Each axis of a machining table turns on one spindle. Depths in mm count from its nose face, angles as seen from there.

- Turning plate: recess 180.03, 4 deep; eight M12 screws on 160 from 22.5°; 8 mm dowels at 0° and 180°.
- Bearing ring: bore 180, depth 23 to 66; M6 screws on 194, every 7.5° except 0° and 180°.
- Lip seals: on 180 at 15, on 160 at 208.5.
- Worm wheel: bore 224.02, web at 88; twelve M6 screws on 211 from 3.75°; 6 mm dowels at 18.75° and 198.75°, reamed at assembly.
- Clamp sleeve: bore 198.06, depth 127 to 204; squeezes with up to 7.7 MPa.
- Switch dog: M4 screws on 150 at 234° and 246°, at 230.
- Load: 1,800 N·m, 23 kN axially.
- Oil inside, coolant at the nose; 120 a year.

The neighbours ask for a stepped tube, so it is turned from 42CrMo4 tube, which can be hardened where the clamp grips.

A collar of 224 mm divides it. The bearing comes on from the nose, over 180 mm; wheel, clamp and lower seal come on from behind, over 198 and 160. The collar is 22 mm thick and takes the bearing's screws from one side and the wheel's from the other. The wheel's stand midway between the bearing's in angle, which leaves 4.8 mm of steel between the threads.

The 140 mm bore leaves a 20 mm wall at the nose, with 4 mm of steel on each side of the M12 threads. Under the clamp the tube sees 2 × 7.7 × 99² / (99² - 70²) = 31 MPa, so it keeps its shape.

The clamp's track is hardened. Seats, nose face and bearing shoulder are ground, since they set how true the table runs. The nose seal's track is hard-chromed against coolant and grit.

The model, in CadQuery:

```python
"""Spindle, nose up. The nose face is z = -36, so a depth t in the brief lies at z = -36 - t."""

import math
import cadquery as cq

COARSE = {4: 0.7, 6: 1, 12: 1.75}


def polar(radius, angles):
    return [(radius * math.cos(math.radians(a)), radius * math.sin(math.radians(a))) for a in angles]


def bolt_circle(diameter, count, first=0):
    return polar(diameter / 2, [first + 360 * k / count for k in range(count)])


def drilled(side, level, at, d, depth):
    """Like holes in one face, as a tool. The depth counts from that face."""
    return (
        cq.Workplane("XY", origin=(0, 0, level))
        .pushPoints(at)
        .circle(d / 2)
        .extrude(-depth if side == "+Z" else depth)
    )


def tapped(side, level, at, size, thread):
    """Blind tapped holes: the thread at its major diameter, the core drilled deeper."""
    pitch = COARSE[size]
    core = drilled(side, level, at, size - pitch, thread + math.ceil(2 * pitch))
    return core.union(drilled(side, level, at, size, thread))


def chamfered(profile):
    """The corners (diameter, z) of a turned section; (diameter, z, size) is a chamfered one."""
    points = []
    for before, here, after in zip(profile[-1:] + profile[:-1], profile, profile[1:] + profile[:1]):
        if len(here) == 2:
            points.append(here)
            continue
        for other in (before, after):
            part = here[2] / math.hypot((other[0] - here[0]) / 2, other[1] - here[1])
            points.append(tuple(here[k] + part * (other[k] - here[k]) for k in (0, 1)))
    return points


NOSE_D, NOSE_Z, CAVITY_D = 180, -36, 140
BEARING_Z = -102
INNER_BOLTS = [p for k, p in enumerate(bolt_circle(194, 48)) if k % 24]
COLLAR_D, COLLAR_Z = 224, -124
TRACK_D, TRACK_Z = 198, -239
STUB_D, STUB_Z = 160, -266
NOSE_BOLTS, NOSE_PINS = bolt_circle(160, 8, 22.5), bolt_circle(160, 2)
WHEEL_BOLTS, WHEEL_PINS = bolt_circle(211, 12, 3.75), bolt_circle(211, 2, 18.75)
SWITCH_ANGLE = 240
DOG_BOLTS = polar(75, (SWITCH_ANGLE - 6, SWITCH_ANGLE + 6))
SPINDLE = [
    (CAVITY_D, NOSE_Z, 1),
    (CAVITY_D, STUB_Z, 1),
    (STUB_D, STUB_Z, 1.5),
    (STUB_D, TRACK_Z),
    (TRACK_D, TRACK_Z, 1),
    (TRACK_D, COLLAR_Z),
    (COLLAR_D, COLLAR_Z, 1),
    (COLLAR_D, BEARING_Z, 0.5),
    (NOSE_D, BEARING_Z),
    (NOSE_D, NOSE_Z, 1.5),
]

result = (
    cq.Workplane("XZ")
    .polyline([(d / 2, z) for d, z in chamfered(SPINDLE)])
    .close()
    .revolve(360, (0, 0, 0), (0, 1, 0))
    # nose
    .cut(tapped("+Z", NOSE_Z, NOSE_BOLTS, 12, 21))
    .cut(drilled("+Z", NOSE_Z, NOSE_PINS, 8, 13))
    # bearing
    .cut(tapped("+Z", BEARING_Z, INNER_BOLTS, 6, 16))
    # wheel, bolts and pins right through the collar
    .cut(drilled("-Z", COLLAR_Z, WHEEL_BOLTS + WHEEL_PINS, 6, BEARING_Z - COLLAR_Z))
    # dog
    .cut(tapped("-Z", STUB_Z, DOG_BOLTS, 4, 9))
)
```
